Shop air enters a diaphragm pump through this cap, which also closes the front of the valve stack.

The datum is the gasket face, centred on the air inlet, with Z upright. The gasket is six-cornered, 42.5 wide and 71 high, and has a central slot 12 by 3 lying across. Four 6.35 bolts at ±14.25 across and Z ±22.25 clamp the stack, with washers 12.7 across under their heads on this cap. The customer's air hose ends in a 1/4 NPT male fitting, which screws in from the front on the centre line.

Pressure is up to 7 bar. Hoses get tugged, and the trolley is washed down. Our tapping machines take no hole under 11.7 for this thread. Plan for 8,000 a year.

Glass-filled PP is stiff enough under the bolts and needs no protection from wash water. The cap is moulded in a two-plate tool and follows the gasket's outline, so the bolts load the gasket to its edge.

The plate is 6 thick. A boss 32 across rises to 20.5 and takes the 1/4 NPT thread, tapped 11 deep. The 11.7 hole leaves the thread's crests low, so the joint needs PTFE tape and a leak test at 7 bar. The boss stays clear of the washers.

A solid boss would sink and warp as it cooled. A ring-shaped recess from the gasket side, 16.5 deep, leaves about 3.5 of wall round the thread and 3 outside. It starts at radius 9.7 and the gasket's slot ends at 6, so 3.7 of flat face is left to seal between them.

Air passes the 2.5 floor through a slot 8 by 3.

The part in FreeCAD (millimetres):

```python
"""Inlet cap. It lies on its gasket face, at z = 0: the brief's upright Z is Y here, and Z points to the front."""

from math import asin, atan2, cos, hypot, radians, sin, sqrt, tan

import FreeCAD as App
import Part
from FreeCAD import Vector

DRAFT = 0.6
NPT_D = 13.5
NPT_DEPTH = 11
NPT_DRILL = 11.7  # the smallest hole that the shop taps to that size; the tables give 11.1, so the crests are lower
TAPER = 1 / 16
SINK, RUN_OUT = 0.4, 2.5  # chamfer at a tapped hole's mouth, and plain hole under its thread
BOLT_X, BOLT_Z, BOLT_HOLE, LOBE_R, WAIST, PEAK = 14.25, 22.25, 6.8, 7, 16.5, 35.5
CHANNEL = 3
CAP_T = 6
INLET_D = 32
INLET_H = 20.5
BOLTS = [(x, z) for x in (-BOLT_X, BOLT_X) for z in (-BOLT_Z, BOLT_Z)]


def turned(profile):
    """A (radius, height) profile revolved about Z."""
    points = [Vector(r, 0, z) for r, z in profile]
    face = Part.Face(Part.makePolygon(points + points[:1]))
    return face.revolve(Vector(0, 0, 0), Vector(0, 0, 1), 360)


def tapped(d, drill, depth, taper=0, sink=SINK):
    """A countersunk, tapped hole, its mouth on z = 0. A pipe thread narrows by its taper."""
    r, core, floor = d / 2, drill / 2, -depth - RUN_OUT
    return turned([(0, 0), (r + sink, 0), (r, -sink), (r - taper * depth / 2, -depth), (core, -depth), (core, floor), (0, floor - 0.6 * core)])


def drafted(outline, height, angle):
    """A solid that stands on an outline and narrows upwards by the draft angle."""
    return Part.makeLoft([outline(), outline(height * tan(radians(angle)), height)], True, True)


def top_edges(shape):
    top = shape.BoundBox.ZMax
    return [e for e in shape.Edges if e.BoundBox.ZMin > top - 0.01]


def stack_outline(inset=0, z=0):
    """The six-cornered outline of the inlet cap, the valve body and their gaskets."""
    lobe, waist = LOBE_R - inset, WAIST - inset

    # the line from the peak touches the lobe here
    reach = hypot(BOLT_X, BOLT_Z - PEAK)
    angle = atan2(BOLT_Z - PEAK, BOLT_X) + asin(LOBE_R / reach)
    touch_x, touch_y = BOLT_X - lobe * sin(angle), BOLT_Z + lobe * cos(angle)
    peak = PEAK - inset / cos(angle)

    # a fillet blends the lobe into the waist
    fillet = 2 + inset
    dx = waist + fillet - BOLT_X
    dy = sqrt((lobe + fillet) ** 2 - dx**2)
    share = lobe / (lobe + fillet)
    neck_x, neck_y = BOLT_X + share * dx, BOLT_Z - share * dy
    waist_y = BOLT_Z - dy
    half = atan2(dy, dx) / 2
    blend_x, blend_y = waist + fillet * (1 - cos(half)), waist_y + fillet * sin(half)

    side = [
        (0, -peak),
        (touch_x, -touch_y),
        (BOLT_X + lobe, -BOLT_Z),
        (neck_x, -neck_y),
        (blend_x, -blend_y),
        (waist, -waist_y),
        (waist, waist_y),
        (blend_x, blend_y),
        (neck_x, neck_y),
        (BOLT_X + lobe, BOLT_Z),
        (touch_x, touch_y),
        (0, peak),
    ]
    curves = []
    for s in (1, -1):
        p = [Vector(s * x, s * y, z) for x, y in side]
        curves += [
            Part.LineSegment(p[0], p[1]),
            Part.Arc(p[1], p[2], p[3]),
            Part.Arc(p[3], p[4], p[5]),
            Part.LineSegment(p[5], p[6]),
            Part.Arc(p[6], p[7], p[8]),
            Part.Arc(p[8], p[9], p[10]),
            Part.LineSegment(p[10], p[11]),
        ]
    return Part.Wire([c.toShape() for c in curves])


def joined(arcs):
    """A closed wire of arcs, with a line from each to the next."""
    edges = []
    for arc, following in zip(arcs, arcs[1:] + arcs[:1]):
        edges += [arc, Part.makeLine(arc.Vertexes[-1].Point, following.Vertexes[0].Point)]
    return Part.Wire(edges)


def coring_outline(inset=0, z=0):
    """A 16 x 58 rectangle with rounded corners."""
    r = 3
    x, y = 16 / 2 - r, 58 / 2 - r
    corners = [(x, y, 0), (-x, y, 90), (-x, -y, 180), (x, -y, 270)]
    return joined([Part.makeCircle(r - inset, Vector(cx, cy, z), Vector(0, 0, 1), a, a + 90) for cx, cy, a in corners])


def inlet_moulding():
    r = INLET_D / 2
    boss = turned([(0, 0), (r + 2.2, 0), (r + 2.2, CAP_T - 0.1), (r, CAP_T - 0.1), (r - 0.3, INLET_H), (0, INLET_H)])
    foot = [e for e in boss.Edges if isinstance(e.Curve, Part.Circle) and abs(e.Curve.Radius - r) < 0.01]
    boss = boss.makeFillet(2, foot)
    boss = boss.makeFillet(1.5, top_edges(boss))
    boss = boss.common(drafted(stack_outline, INLET_H, 1))

    bore = turned([(0, 2.5), (4.5, 2.5), (NPT_DRILL / 2 - 0.3, 4.5), (NPT_DRILL / 2 - 0.05, INLET_H), (0, INLET_H)])
    end = (8 - CHANNEL) / 2
    slot = joined(
        [
            Part.Arc(Vector(s * end, -s * CHANNEL / 2, 0), Vector(s * 8 / 2, 0, 0), Vector(s * end, s * CHANNEL / 2, 0)).toShape()
            for s in (1, -1)
        ]
    )
    channel = Part.Face(slot).extrude(Vector(0, 0, 3))
    ring = turned([(9.7, 0), (13.1, 0), (12.5, INLET_H - 4), (10.2, INLET_H - 4)])  # coring
    coring = drafted(coring_outline, 2.5, 1).cut(Part.makeCylinder(11, 2.5))
    pin_r = (BOLT_HOLE + 0.2) / 2
    pins = [Part.makeCone(pin_r, pin_r - CAP_T * tan(radians(DRAFT)), CAP_T, Vector(x, y, 0)) for x, y in BOLTS]

    cap = drafted(stack_outline, CAP_T, 1)
    cap = cap.makeFillet(1, top_edges(cap))
    cap = cap.fuse(boss).removeSplitter()
    for tool in [bore, channel, ring, coring] + pins:
        cap = cap.cut(tool)
    return cap


thread = tapped(NPT_D, NPT_DRILL, NPT_DEPTH, TAPER).translated(Vector(0, 0, INLET_H))
result = inlet_moulding().cut(thread).removeSplitter()
Part.show(result)
```
